We need the upper cover of a small servo, which also carries its mounts. Sizes in mm: z from the servo's underside, x from its middle toward the output, axes on y=0.

It sits on a 36×15 housing at z=21.7, over a plateau 34.4×14×0.6, cut away at radius 1.5 round the four corner screws and rounded to radius 1.05 where these cuts meet its sides. M1.6×12 cap screws on 32.8×11.8 hold it, heads no higher than z=31.6. The airframe wants four Ø4 damper holes on 42.5×7.5, seated at z=21.7.

Inside turn wheels of 12.6 (x=-8.5, up to z=24.1), 12.3 (x=-1, z=28.1 to 29.9) and 13.1 (x=8.2, up to z=27.8), and a 3.8 pinion (x=-8.5, up to z=30). Two pin bushes, 2.6×1.7, start at z=30.05, x=-8.5 and x=-1. A 6×10×2.5 bearing starts at z=30.4, x=8.2, loaded up to 204 N; a 5.9 spline leaves through it. A 2.4 pin on the output, radius 4.55, top z=29.8, points to +x at neutral and must be stopped somewhere past ±63°. Grease inside, 1,500 a year.

The 13.1 mm wheel in a 15 mm width decides the walls: a 13.6 mm room leaves 0.25 mm beside the wheel and 0.7 mm of metal. That suits milled 6061-T6. The outside is cut first; then the gear room, both bush seats and the bearing seat are cut in one clamping, so the shafts keep their spacing.

The bush seats end at z = 31.75, above the flat top at 31.6. A raised pad to 32.5 leaves 0.75 mm over them. The bearing seat ends at 32.95, so an 11.4 mm boss rises to 33.4 round it. The seat is 10.01 mm, a slide fit, so that no fitting force passes through the balls.

Screw heads sit flush in open corner notches. The 2 mm ears have slots from hole to tip for the dampers.

An arc pocket stops the pin near 85°. The bearing's mouth cuts away the inner part of the pocket's ends, so the pin meets an edge only. That will do for a wrong setting, not for regular use.

The part in build123d (millimetres):

```python
"""Top case."""

from collections import namedtuple
from math import degrees, sqrt
from build123d import *

CASE_L, CASE_W, CASE_H = 36, 15, 33.4
CORNER_R = 0.8
TOP_SEAM_Z = 21.7
TOP_Z, TOP_CHAMFER = 31.6, 0.5
PAD_Z, PAD_R, PAD_CHAMFER = 32.5, 6.4, 0.3
PAD_BREAK_X, PAD_SLOPE = -9.9, 5  # the pad falls away toward the motor end
BOSS_D, BOSS_CHAMFER, BOSS_HOLE_D = 11.4, 0.5, 6.4
EAR_SPAN, EAR_T, EAR_R = 48.4, 2, 1.3
EAR_HOLES, EAR_HOLE_D, EAR_SLOT_W = (42.5, 7.5), 4, 2.4  # mini servo mount, for rubber dampers
PLATEAU_L, PLATEAU_W, PLATEAU_Z = 34.4, 14, 22.3
PLATEAU_RELIEF_R = 1.5
PLATEAU_R = 1.05
SPIGOT_PLAY = 0.04  # a side, round the plateau
LEAD_IN, SMALL_LEAD_IN = 0.3, 0.15
SCREW_CLEAR_D = 1.8
HEAD_H = 1.6
CASE_SCREWS = (32.8, 11.8)
RELIEF_R = 1.7
Gear = namedtuple("Gear", "module teeth shift tip_d backlash angle", defaults=(20,))
PINION = Gear(0.3, 9, 0.45, 3.5, 0.02)
WHEEL = Gear(0.3, 41, -0.45, 12.6, 0.02)
LAST_PINION = Gear(0.4, 14, 0.4, 6.7, 0.008)
LAST_WHEEL = Gear(0.4, 32, -0.4, 13.1, 0.008)
OUTPUT_X = 8.2
CENTRE_X = OUTPUT_X - LAST_WHEEL.module * (LAST_PINION.teeth + LAST_WHEEL.teeth) / 2
MOTOR_X = CENTRE_X - WHEEL.module * (PINION.teeth + WHEEL.teeth) / 2
END_PLAY = 0.05
TOP_BUSH_D = 2.6
TOP_BUSH_L = 1.7
BUSH_PROUD = 0.1
THRUST_CONE = 0.1
UPPER_TOP_Z = 29.9
UPPER_WHEEL_T = 1.8
WHEEL_GAP_UNDER = 0.3
Bearing = namedtuple("Bearing", "bore outside width balls")
UPPER_BEARING, UPPER_BEARING_Z = Bearing(6, 10, 2.5, 10), 30.4  # MR106, static rating 218 N
RING_T = 0.5
RING_RELIEF = 0.15
CASE_RING_PLAY = 0.01
OUTPUT_TOP_Z = UPPER_TOP_Z - UPPER_WHEEL_T - WHEEL_GAP_UNDER
STOP_RADIUS = 4.55
STOP_D = 2.4
STOP_ANGLE, STOP_PLAY = 85, 0.15  # the pin meets the ends of its arc pocket only beyond the controller's travel
Room = namedtuple("Room", "back front side corner radius")
GEAR_ROOM, GEAR_ROOM_Z = Room(16.6, 16.6, 6.8, 12.8, 2.6), OUTPUT_TOP_Z + 0.3
UPPER_POCKET_R, PINION_POCKET_D = 6.4, 4.6
UP = (Align.CENTER, Align.CENTER, Align.MIN)
CORNERS = [(sx * CASE_SCREWS[0] / 2, sy * CASE_SCREWS[1] / 2) for sx, sy in ((-1, -1), (1, -1), (1, 1), (-1, 1))]
EAR_SPOTS = [(sx * EAR_HOLES[0] / 2, sy * EAR_HOLES[1] / 2) for sx, sy in ((-1, -1), (1, -1), (1, 1), (-1, 1))]
STEPPED_TOP_Z = UPPER_TOP_Z + THRUST_CONE
TOP_BUSH_Z = STEPPED_TOP_Z + END_PLAY
UPPER_POCKET_Z, TOP_BUSH_SEAT_Z = TOP_BUSH_Z + BUSH_PROUD, TOP_BUSH_Z + TOP_BUSH_L
TOP_SEAT_D, SEAT_TOP_Z = UPPER_BEARING.outside + CASE_RING_PLAY, UPPER_BEARING_Z + UPPER_BEARING.width + END_PLAY
SEAT_MOUTH_D = TOP_SEAT_D + 2 * LEAD_IN
SEAT_RELIEF_D, SEAT_RELIEF_Z = UPPER_BEARING.outside - 2 * (RING_T + RING_RELIEF), SEAT_TOP_Z + 0.1
PLATEAU_RECESS_Z = PLATEAU_Z + 2 * END_PLAY


def case_outline():
    with BuildSketch() as outline:
        RectangleRounded(CASE_L, CASE_W, CORNER_R)
    return outline.sketch


def ear_outline():
    with BuildSketch() as outline:
        RectangleRounded(EAR_SPAN, CASE_W, EAR_R)
        with Locations(*EAR_SPOTS):
            Circle(EAR_HOLE_D / 2, mode=Mode.SUBTRACT)
        with GridLocations(EAR_SPAN, EAR_HOLES[1], 2, 2):
            Rectangle(EAR_SPAN - EAR_HOLES[0], EAR_SLOT_W, mode=Mode.SUBTRACT)
    return outline.sketch


def pad_outline():
    with BuildSketch() as outline:
        with Locations(((OUTPUT_X + PAD_BREAK_X) / 2, 0)):
            SlotCenterToCenter(OUTPUT_X - PAD_BREAK_X, 2 * PAD_R)
    return outline.sketch


def head_reliefs():
    """Four notches for the screw heads, open to the corners."""
    with BuildSketch() as outline:
        with GridLocations(CASE_SCREWS[0] + 2 * RELIEF_R, CASE_SCREWS[1] + 2 * RELIEF_R, 2, 2):
            RectangleRounded(4 * RELIEF_R, 4 * RELIEF_R, RELIEF_R)
    return outline.sketch


def plateau_outline(play=0):
    with BuildSketch() as outline:
        Rectangle(PLATEAU_L + 2 * play, PLATEAU_W + 2 * play)
        with Locations(*CORNERS):
            Circle(PLATEAU_RELIEF_R - play, mode=Mode.SUBTRACT)
        fillet(outline.vertices(), PLATEAU_R + play)
    return outline.sketch


def room_corners(room, inset=0):
    """The +y corners of an eight-sided room, from the output end to the motor end."""
    back, front, y, x = room.back - inset, room.front - inset, room.side - inset, room.corner - inset * (sqrt(2) - 1)
    return [(front, x + y - front), (x, y), (-x, y), (-back, x + y - back)]


def room_outline(room, inset=0):
    half = room_corners(room, inset)
    with BuildSketch() as outline:
        Polygon(*half, *[(x, -y) for x, y in reversed(half)], align=None)
        fillet(outline.vertices(), room.radius)
    return outline.sketch


def stop_pocket_outline():
    reach = STOP_ANGLE - degrees(STOP_PLAY / STOP_RADIUS)
    with BuildSketch() as outline:
        with BuildLine(mode=Mode.PRIVATE) as track:
            CenterArc((OUTPUT_X, 0), STOP_RADIUS, -reach, 2 * reach)
        SlotArc(track.wire(), STOP_D + 2 * STOP_PLAY)
    return outline.sketch


def section(points):
    """Half the section of a turned piece, from (diameter, z) points."""
    with BuildSketch(Plane.XZ) as half:
        Polygon(*[(d / 2, z) for d, z in points], align=None)
    return half.sketch


def seat(d, depth, lead_in):
    """The room of a flat-bottomed hole with a chamfered mouth, from z = 0 up."""
    with BuildPart() as room:
        revolve(section([(0, 0), (d + 2 * lead_in, 0), (d, lead_in), (d, depth), (0, depth)]), Axis.Z)
    return room.part


def raised(sketch, z):
    return sketch.moved(Location((0, 0, z)))


with BuildPart() as part:
    # Body with its chamfered top, and the ears
    extrude(raised(case_outline(), TOP_SEAM_Z), TOP_Z - TOP_SEAM_Z)
    chamfer(part.edges().group_by(Axis.Z)[-1], TOP_CHAMFER)
    extrude(raised(ear_outline(), TOP_SEAM_Z), EAR_T)
    # Raised pad, falling toward the motor end, and the output boss
    extrude(raised(pad_outline(), TOP_Z), PAD_Z - TOP_Z)
    chamfer(part.edges().group_by(Axis.Z)[-1], PAD_CHAMFER)
    with Locations(Location((PAD_BREAK_X, 0, PAD_Z), (0, -PAD_SLOPE, 0))):
        Box(PAD_R + 1, CASE_W, 1, align=(Align.MAX, Align.CENTER, Align.MIN), mode=Mode.SUBTRACT)
    with Locations((OUTPUT_X, 0, PAD_Z)):
        Cylinder(BOSS_D / 2, CASE_H - PAD_Z, align=UP)
    chamfer(part.edges().group_by(Axis.Z)[-1], BOSS_CHAMFER)
    # Screws
    extrude(raised(head_reliefs(), TOP_Z - HEAD_H), HEAD_H, mode=Mode.SUBTRACT)
    with Locations(*[(x, y, TOP_Z) for x, y in CORNERS]):
        Hole(SCREW_CLEAR_D / 2)
    # Recess for the plateau, gear room and the pockets above it
    extrude(raised(plateau_outline(SPIGOT_PLAY), TOP_SEAM_Z), PLATEAU_RECESS_Z - TOP_SEAM_Z, mode=Mode.SUBTRACT)
    extrude(raised(room_outline(GEAR_ROOM), TOP_SEAM_Z), GEAR_ROOM_Z - TOP_SEAM_Z, mode=Mode.SUBTRACT)
    extrude(raised(stop_pocket_outline(), GEAR_ROOM_Z), UPPER_POCKET_Z - GEAR_ROOM_Z, mode=Mode.SUBTRACT)
    for x, d in ((MOTOR_X, PINION_POCKET_D), (CENTRE_X, 2 * UPPER_POCKET_R), (OUTPUT_X, SEAT_MOUTH_D)):
        with Locations((x, 0, GEAR_ROOM_Z)):
            Cylinder(d / 2, UPPER_POCKET_Z - GEAR_ROOM_Z, align=UP, mode=Mode.SUBTRACT)
    # Seats of the two pin bushes and the upper bearing
    with Locations((MOTOR_X, 0, UPPER_POCKET_Z), (CENTRE_X, 0, UPPER_POCKET_Z)):
        add(seat(TOP_BUSH_D, TOP_BUSH_SEAT_Z - UPPER_POCKET_Z, SMALL_LEAD_IN), mode=Mode.SUBTRACT)
    with Locations((OUTPUT_X, 0, UPPER_POCKET_Z)):
        add(seat(TOP_SEAT_D, SEAT_TOP_Z - UPPER_POCKET_Z, LEAD_IN), mode=Mode.SUBTRACT)
    with Locations((OUTPUT_X, 0, SEAT_TOP_Z)):
        Cylinder(SEAT_RELIEF_D / 2, SEAT_RELIEF_Z - SEAT_TOP_Z, align=UP, mode=Mode.SUBTRACT)
        Cylinder(BOSS_HOLE_D / 2, CASE_H - SEAT_TOP_Z, align=UP, mode=Mode.SUBTRACT)

result = part.part
```
